Each channel of our dispenser has a small peristaltic head on the tower's wall. This is its fixed body; eight a machine, 480 a year. Datum: motor axis on the wall's outer face; x across, y up, z outward.

The motor's 22 mm pilot reaches from z −6.5 to −4.5 through a 27 mm hole (30 in the outer sheet). M3 threads lie behind the wall at (±20.3, 4). The rotor, 27 across, turns from z 3.2 to 17.2. A 3 mm tube leaves both sides at y −7.3, z 10.2.

A removable bed slides down over the tube, notched from x ±17.2 to ±24 round the fixings. Two legs, inner faces at x ±15.3, 1.6 thick, z 2.5 to 8.3, flanks leaning 3°, hook outward 0.65 under the body at y −22. The tube lifts the bed with about 15 N. The cap takes an M2.5 screw at (0, −17.5), z 20. Wet reagents are about.

At 480 a year with latches and many small seats, this is a moulding. PBT with 30% glass is stiff and takes up little water, so the tube's squeeze stays constant.

Rotor and bed must share an axis, so a spigot, 26 across, passes through the wall and closes round the motor's own pilot. The wall's holes then needn't centre it. Its roots are rounded R1.

A 2.5 mm flange carries two hollow corner blocks that support the tube's ends. They are cored to walls of about 2 mm so they don't sink, and 1 to 1.3 mm beside the ways for the bed's legs, with 0.6° of draft. Ledges close the slits behind the tube. The ways for the bed's legs lean 3°, matching the legs, because core and cavity shut on each other there; this forms the catches without a side core.

Raised pads at the two fixings guide the bed down. For the cap's screw, a pillar below the rotor is bored 3.5 mm for a heat-set insert, since it may be undone many times.

The part in CadQuery (millimetres):

```python
"""Pump body."""

import cadquery as cq

CLEAR = {3: 3.4, 4: 4.5, 5: 5.5}  # clearance holes for M3, M4 and M5 screws
SKIN_T = 2.5
PUMP_W, PUMP_H, PUMP_D, PUMP_FLANGE, PUMP_WALL = 52, 44, 20, 2.5, 2
PUMP_TONGUE = 26
PUMP_SCREW_Y = -17.5
SLIT_Y = -7.3
SLIT_W = 2.5
DRAFT, SHUT_OFF = 0.6, 3  # of the walls, and of a window's edges, where core and cavity shut on each other
ROOT_R, ROOM_R, CEILING_R = PUMP_WALL / 2, 1.1, 0.8  # at the spigot's roots, and in a cored room's upright and top corners, which would sink if fuller
TUBE_D = 3
TUBE_Z = 10.2
PUMP_FIXINGS, PUMP_PAD, SPIGOT_D = [(-20.3, 4), (20.3, 4)], 4.1, 26
GUIDE_PAD = 17.35
LATCH_X = 15.3
LATCH_T = 1.6
LATCH_TOP = 8.3
LATCH_HOOK = 0.65
FACE_BEVEL = (3.5, 1.5)
CAP_INSERT = 3.5
CAP_INSERT_L = 4
PUMP_PLATE_T = 4
MOTOR_PILOT = 22


def bevel_face():
    """Bevels the face's upright edges."""
    x, (wide, deep) = PUMP_W / 2, FACE_BEVEL
    return (
        cq.Workplane("XZ")
        .polyline([(x - wide, PUMP_D), (x, PUMP_D - deep), (x, PUMP_D)])
        .close()
        .extrude(PUMP_H, both=True)
        .mirror("YZ", union=True)
    )


def pump_blocks(wall=0.0):
    """The two lower corners of the body, which the tube lies on; with a wall, the room inside them."""
    x0, x1, y0, y1 = PUMP_TONGUE / 2 + 0.5 + wall, PUMP_W / 2 - wall, wall - PUMP_H / 2, SLIT_Y - SLIT_W / 2 - wall
    r, outer = (ROOM_R, ROOM_R) if wall else (0.8, 3)
    corner = (
        cq.Sketch()
        .push([((x0 + x1) / 2, (y0 + y1) / 2)])
        .rect(x1 - x0, y1 - y0)
        .reset()
        .vertices("<X or >Y")
        .fillet(r)
        .reset()
        .vertices(">X and <Y")
        .fillet(outer)
        .reset()
    )
    return cq.Workplane("XY").placeSketch(corner).extrude(PUMP_D - wall, taper=DRAFT).mirror("YZ", union=True)


def pump_body_hollows():
    """What the core of the body's mould forms."""
    inner, catch, mouth = LATCH_X - LATCH_HOOK - 0.25, LATCH_X + LATCH_T + 0.25, LATCH_X + LATCH_T + LATCH_HOOK + 0.4
    low, top = -PUMP_H / 2 - 2, SLIT_Y - SLIT_W / 2 + 0.5
    rooms = pump_blocks(PUMP_WALL).edges(">Z").fillet(CEILING_R)
    ways = (  # ways for the bed's legs
        cq.Workplane("XY")
        .polyline([(inner, low), (catch, low), (catch, low + 6), (mouth, low + 7), (mouth, top), (inner, top)])
        .close()
        .extrude(LATCH_TOP + 0.2, taper=SHUT_OFF)
        .mirror("YZ", union=True)
    )
    bore = cq.Solid.makeCone(1.9, 1.75, PUMP_D - CAP_INSERT_L - 4, pnt=cq.Vector(0, PUMP_SCREW_Y, 0))
    return rooms.union(ways).union(cq.Workplane(obj=bore))


x, y, pilot, end = PUMP_W / 2, PUMP_H / 2, MOTOR_PILOT / 2, 0.3 - SKIN_T - PUMP_PLATE_T
guide = x - PUMP_WALL - 0.1

flange = cq.Sketch().rect(PUMP_W + 2, PUMP_H + 1.5).vertices().fillet(3.5).reset()
body = cq.Workplane("XY").placeSketch(flange).extrude(PUMP_FLANGE, taper=DRAFT)
body = body.union(pump_blocks())

# floor between the corners
body = body.union(
    cq.Workplane("XY").center(0, 1 - y).rect(PUMP_TONGUE + 3, 1.8).extrude(PUMP_D - 0.5, taper=DRAFT)
)

# ledges close the slits behind the tube
body = body.union(
    cq.Workplane("XY")
    .pushPoints([(0.9 - x, SLIT_Y - 0.6), (x - 0.9, SLIT_Y - 0.6)])
    .rect(1.4, SLIT_W + 0.9)
    .extrude(TUBE_Z - TUBE_D / 2, taper=DRAFT)
)

boss = cq.Solid.makeCone(3.7, 3.5, PUMP_D, pnt=cq.Vector(0, PUMP_SCREW_Y, 0))
body = body.union(cq.Workplane(obj=boss))

# lean like the bed's notches
pad = (
    cq.Sketch()
    .push([((GUIDE_PAD + guide) / 2, 4)])
    .rect(guide - GUIDE_PAD, 12)
    .reset()
    .vertices()
    .fillet(1.5)
    .reset()
)
body = body.union(
    cq.Workplane("XY", origin=(0, 0, PUMP_FLANGE))
    .placeSketch(pad)
    .extrude(PUMP_PAD - PUMP_FLANGE, taper=SHUT_OFF)
    .mirror("YZ", union=True)
)
body = body.cut(bevel_face())

# centres the body on the NEMA 17 pilot
body = body.union(
    cq.Workplane("XZ")
    .polyline([
        (pilot, 0),
        (SPIGOT_D / 2, 0),
        (SPIGOT_D / 2 - 0.07, end),
        (pilot + 0.37, end),
        (pilot + 0.07, end + 0.3),
    ])
    .close()
    .revolve(360, (0, 0, 0), (0, 1, 0))
)

# the spigot's roots
body = body.edges(
    cq.selectors.BoxSelector((-14, -14, -0.1), (14, 14, 0.1), boundingbox=True)
).fillet(ROOT_R)

body = body.cut(pump_body_hollows())
body = body.cut(
    cq.Workplane("XY", origin=(0, PUMP_SCREW_Y, PUMP_D)).circle(CAP_INSERT / 2).extrude(-(CAP_INSERT_L + 2))
)
body = body.cut(cq.Workplane("XY").circle(12 / 2).extrude(PUMP_FLANGE))
body = body.cut(
    cq.Workplane("XY").pushPoints(PUMP_FIXINGS).circle((CLEAR[3] + 0.2) / 2).extrude(PUMP_PAD)
)

result = body
```
